- This part connects a surge protector's board to the earthed rail that the unit clips on.
- Datum: X from the rail's centre, Y up from the lip's front face, Z from the housing's closed side.
- Rail lip: 1 mm thick (Y −1 to 0), edge at X 17.5, passivated steel. Behind it the rail's wall stands at X 12.5 to 13.5. The unit is pushed on by hand along X.
- Board: Z 1.5 to 2.5, with two plated holes of 1.5 mm at X 13.9 and 16.7, Y 6.6. Its edge needs 2 mm round the holes.
- Room: X 8 to 19.9, Y −4 to 9, Z 0.7 to 5.5; beyond X 16 only down to Y −2. The housing can back the part there.
- Contact force: at least 10 N for the unit's life, without relying on plastic, which creeps.
- Surge: 5 kA, 8/20 µs. Air: −40 to 70 °C.
- Quantity: 100,000 a year.

The force must come from metal alone, so one strip forms both sides of the grip: a jaw behind the lip and a leaf in front, joined by a loop. Phosphor bronze both springs and conducts. The strip is 0.8 × 4.6 mm, stamped, formed with 1.6 mm inside radii and tinned.

The free gap is 0.4 mm, so the lip opens it by 0.6 mm. I estimate 27 N, to be tested. At the loop's far side, 6.9 mm from the claws, that gives 27 × 6.9 / 0.49 = 380 MPa, and as much at the board's notch. Spring-temper strip bears that.

A vee in the leaf's end leaves two claws 0.6 mm wide, whose sheared edges cut the passivation. They are the smallest section, 0.96 mm² together, so the 5 kA surge is to be tested there.

A notch clears the board's edge and leaves two pins of 1.3 × 0.8 mm. Their 1.53 mm diagonal bites in the 1.5 mm holes, which holds the part for soldering.

CAD program (FreeCAD, mm):

```python
"""Earth contact. Y starts 6.8 mm below the lip's front face; X and Z start at the brief's datum."""

import FreeCAD as App
import Part
from FreeCAD import Vector
from math import cos, radians, tan

WIDTH = 6.2
EDGE_R = 0.3
PLAY = 0.1
MID = WIDTH / 2
FLOOR = 6.8
LIP_T = 1.0
JAW_SLOT = 1.1
EARTH_T, EARTH_W, EARTH_R, PINCH = 0.8, 4.6, 1.6, 0.6
LOOP_X, LOOP_Y, LEAF_SLOPE, CLAW_X, CLAW_W, CLAW_L = (9.4, 19.4), 13.4, 20, 16.3, 0.6, 1.7
JAW_Y = FLOOR - JAW_SLOT - EARTH_T / 2
CLAW_Y = FLOOR - JAW_SLOT + LIP_T - PINCH + EARTH_T / 2 * cos(radians(LEAF_SLOPE))
EARTH_PATH = [(14.2, 4.3), (15.4, JAW_Y), (LOOP_X[1], JAW_Y), (LOOP_X[1], LOOP_Y), (LOOP_X[0], LOOP_Y),
              (LOOP_X[0], CLAW_Y + (CLAW_X - LOOP_X[0]) * tan(radians(LEAF_SLOPE))), (CLAW_X, CLAW_Y)]
HEEL_X = LOOP_X[1] + EARTH_T / 2 + PLAY
EARTH_PIN_W = 1.3
EARTH_PITCH = 2.8
TONGUE_X = 15.3
TONGUE_RIM = 1.8
EARTH_PINS = [(TONGUE_X + k * EARTH_PITCH / 2, LOOP_Y) for k in (1, -1)]
NOTCH_X, NOTCH_Y = EARTH_PINS[1][0] - TONGUE_RIM - 2 * PLAY, LOOP_Y - TONGUE_RIM - 2 * PLAY
BOARD_T = 1.0
BOARD_Z = 1.5
BOARD_TOP = BOARD_Z + BOARD_T


def left(direction):
    return Vector(-direction.y, direction.x, 0)


def strip_side(points, radius, offset):
    """Lines and arcs at this distance to the left of a path with rounded bends."""
    directions = [(b - a).normalize() for a, b in zip(points, points[1:])]
    curves = []
    start = points[0] + left(directions[0]) * offset
    for corner, u, v in zip(points[1:], directions, directions[1:]):
        turn = 1 if u.cross(v).z > 0 else -1
        inward = (v - u).normalize()
        centre = corner + inward * (radius / cos(u.getAngle(v) / 2))
        r = radius - turn * offset
        bend_start = centre - left(u) * (turn * r)
        bend_end = centre - left(v) * (turn * r)
        curves.append(Part.LineSegment(start, bend_start))
        curves.append(Part.Arc(bend_start, centre - inward * r, bend_end))
        start = bend_end
    curves.append(Part.LineSegment(start, points[-1] + left(directions[-1]) * offset))
    return curves


path = [Vector(x, y, MID - EARTH_W / 2) for x, y in EARTH_PATH]
side_a = strip_side(path, EARTH_R + EARTH_T / 2, EARTH_T / 2)
side_b = strip_side(path, EARTH_R + EARTH_T / 2, -EARTH_T / 2)
tip = Part.LineSegment(side_a[-1].EndPoint, side_b[-1].EndPoint)
tail = Part.LineSegment(side_b[0].StartPoint, side_a[0].StartPoint)
outline = Part.Wire([c.toShape() for c in side_a + [tip] + side_b[::-1] + [tail]])
contact = Part.Face(outline).extrude(Vector(0, 0, EARTH_W))

# Notch for the board's tongue, in which the two solder pins stand
notch = Part.makeBox(HEEL_X - NOTCH_X, LOOP_Y + EARTH_T - NOTCH_Y, BOARD_TOP, Vector(NOTCH_X, NOTCH_Y, 0))
for x, y in EARTH_PINS:
    notch = notch.cut(Part.makeBox(EARTH_PIN_W, 2 * EARTH_T, BOARD_TOP,
                                   Vector(x - EARTH_PIN_W / 2, y - EARTH_T, 0)))
contact = contact.cut(notch)
notch_corner = Vector(NOTCH_X, LOOP_Y, BOARD_TOP)
contact = contact.makeFillet(EDGE_R, [min(contact.Edges, key=lambda e: (e.CenterOfMass - notch_corner).Length)])

# A vee in the leaf's end leaves two claws, whose sheared edges cut through the rail's passivation
vee_points = [(-CLAW_L, 0), (0, CLAW_W - EARTH_W / 2), (PLAY, 0), (0, EARTH_W / 2 - CLAW_W), (-CLAW_L, 0)]
vee = Part.Face(Part.makePolygon([Vector(x, -EARTH_T / 2 - PLAY, z) for x, z in vee_points]))
vee = vee.extrude(Vector(0, EARTH_T + 2 * PLAY, 0))
vee = vee.makeFillet(CLAW_W, [min(vee.Edges, key=lambda e: e.CenterOfMass.x)])
vee.rotate(Vector(0, 0, 0), Vector(0, 0, 1), -LEAF_SLOPE)
vee.translate(Vector(CLAW_X, CLAW_Y, MID))
contact = contact.cut(vee)

result = contact
Part.show(result)
```
